The drive head joins a centrifuge's motor shaft to rotors that users drop on by hand, often tilted. Heights are from its underside.

- Shaft: enters from below, taper 1 in 10 on diameter, 16 mm across at height 0, 20 mm long, M5 thread in its end. The head must come off again for service.
- Rotor sleeve: its bore narrows from 48.7 mm at height 6 to 36 mm at height 26, then runs straight to 36.
- Two opposite pawls, 6 mm thick, lie at height 36 and swing out over the sleeve. They pivot on 4 mm pins at 11.5 mm radius, which also drive the rotor. Each has a coil spring, 4.2 mm across and 12.6 mm long when fitted.
- A flat cap covers the pawls.
- A 9 mm release rod comes down the middle to height 34.3.

A rotor weighs 2 kg and runs at 16,000 rpm, with up to 1 N m of torque. Expect sample spills and ethanol. We build 3,000 a year.

At 1,676 rad/s a 2 kg rotor that sits 0.01 mm off centre pulls with 2 × 1,676² × 0.00001 = 56 N. The shaft's taper and the rotor's seats are therefore turned in one chucking. 303 stainless cuts cleanly and stands spills and ethanol. The head is balanced afterwards.

A cone stops the sleeve and centres it without play. Above it a land only 1 mm high, 35.95 mm across, guides the 36 mm bore; its 0.05 mm play is too much to centre by. The head is slimmer above and below this land, so a tilted rotor doesn't wedge.

Milling the top down to height 36 leaves two posts, 6.1 mm high. They carry the cap on M3 threads, just clear of the pawls, and hold each spring in a 4.5 mm bore.

The pin holes are 3.98 mm, a 0.02 mm press fit, and 11 mm deep.

The floor above the taper has an M8 thread. The shaft's M5 screw passes through it, with a 10 mm washer under its 8.5 mm head, which would otherwise bear on little but the thread's edge. An M8 screw jacks the head off.

The model, in build123d:

```python
"""Drive head. A pin spanner holds it by the drive pins; an M8 screw in its floor jacks it off the taper."""

from math import cos, radians, sin, tan
from build123d import *

def slope(angle):
    return tan(radians(angle))


def polar(r, angle):
    return r * cos(radians(angle)), r * sin(radians(angle))


TAPER_D, TAPER_L, TAPER = 16, 20, 0.1
HEAD_R = 18
SKIRT_R = 25
CONE_LOW = 4
CONE_TOP = 26
LEDGE = 36
FIT = 0.025
SEAT_Z = 26
GUIDE_LAND, RELIEVED_R, NECK_Z = (33.5, 34.5), 17.2, 28  # the head guides by one narrow land, so that a tilted rotor can't wedge
PAWL_T = 6
PIVOT_R = 11.5
PIVOT_ANGLE = -10
PIN_D = 4
PIN_PRESS = 0.02
PIN_DEPTHS = (7, 10)  # one pin stands higher, and alone chooses the way that the spindle turns into line
POST_CORNER = (4.6, -8.5)
POST_SCREW = (-8.4, -11.4)
POST_TOP = LEDGE + PAWL_T + 0.1
POCKET_D, POCKET_Y, POCKET_X = 4.5, -12, (-4, 8.6)  # the spring's bore, from its floor to the pawl


def outline(points):
    """A face through corners (u, v) or (u, v, radius)."""
    with BuildSketch() as s:
        with BuildLine():
            Polyline(*[p[:2] for p in points], close=True)
        make_face()
        for u, v, r in (p for p in points if len(p) == 3):
            fillet(s.vertices().sort_by_distance((u, v, 0))[0], r)
    return s.sketch


def turned(profile):
    with BuildPart() as p:
        with BuildSketch(Plane.XZ):
            add(outline(profile))
        revolve(axis=Axis.Z)
    return p.part


def drilled(d, depth):
    """The room that a twist drill leaves, down from z = 0."""
    return turned([(0, 0), (d / 2, 0), (d / 2, -depth), (0, -depth - d / 2 / slope(59))])


def facing(point, way):
    return Location(Plane(point, z_dir=way))


def cone_r(z):
    return SKIRT_R - (z - CONE_LOW) * (SKIRT_R - HEAD_R) / (CONE_TOP - CONE_LOW)


PIVOTS = [polar(PIVOT_R, PIVOT_ANGLE + a) for a in (0, 180)]
POST_SCREWS = [POST_SCREW, (-POST_SCREW[0], -POST_SCREW[1])]
SPRING_Z = LEDGE + PAWL_T / 2
HEAD_OUT = [(RELIEVED_R, POST_TOP), *[(HEAD_R - FIT, z) for z in GUIDE_LAND[::-1]], (cone_r(NECK_Z), NECK_Z), (SKIRT_R, CONE_LOW), (SKIRT_R, 0)]
HEAD_SOCKET = [(TAPER_D / 2, 0), ((TAPER_D - TAPER * (TAPER_L + 1)) / 2, TAPER_L + 1)]  # taper 1 in 10
HEAD_BORE_D, JACK_D, POST_TAP = 10.5, 8, 8

with BuildPart() as p:
    add(turned([*HEAD_OUT, *HEAD_SOCKET, (JACK_D / 2, HEAD_SOCKET[1][1]), (JACK_D / 2, SEAT_Z), (HEAD_BORE_D / 2, SEAT_Z), (HEAD_BORE_D / 2, POST_TOP)]))
    with BuildSketch(Plane.XY.offset(LEDGE)):  # all but two posts, which guide the springs and carry the cap
        Circle(SKIRT_R)
        with PolarLocations(0, 2), Locations(POST_CORNER):
            Rectangle(SKIRT_R, SKIRT_R, align=Align.MAX, mode=Mode.SUBTRACT)
    extrude(amount=PAWL_T + 1, mode=Mode.SUBTRACT)
    with Locations(*[(*at, LEDGE) for at in PIVOTS]):
        Hole((PIN_D - PIN_PRESS) / 2, max(PIN_DEPTHS) + 1)
    with Locations(*[(*at, POST_TOP) for at in POST_SCREWS]):
        Hole(1.5, POST_TAP)
    for turn in (0, 180):
        add(Rot(0, 0, turn) * facing((POST_CORNER[0], POCKET_Y, SPRING_Z), (1, 0, 0)) * drilled(POCKET_D, POST_CORNER[0] - POCKET_X[0]), mode=Mode.SUBTRACT)

result = p.part
```
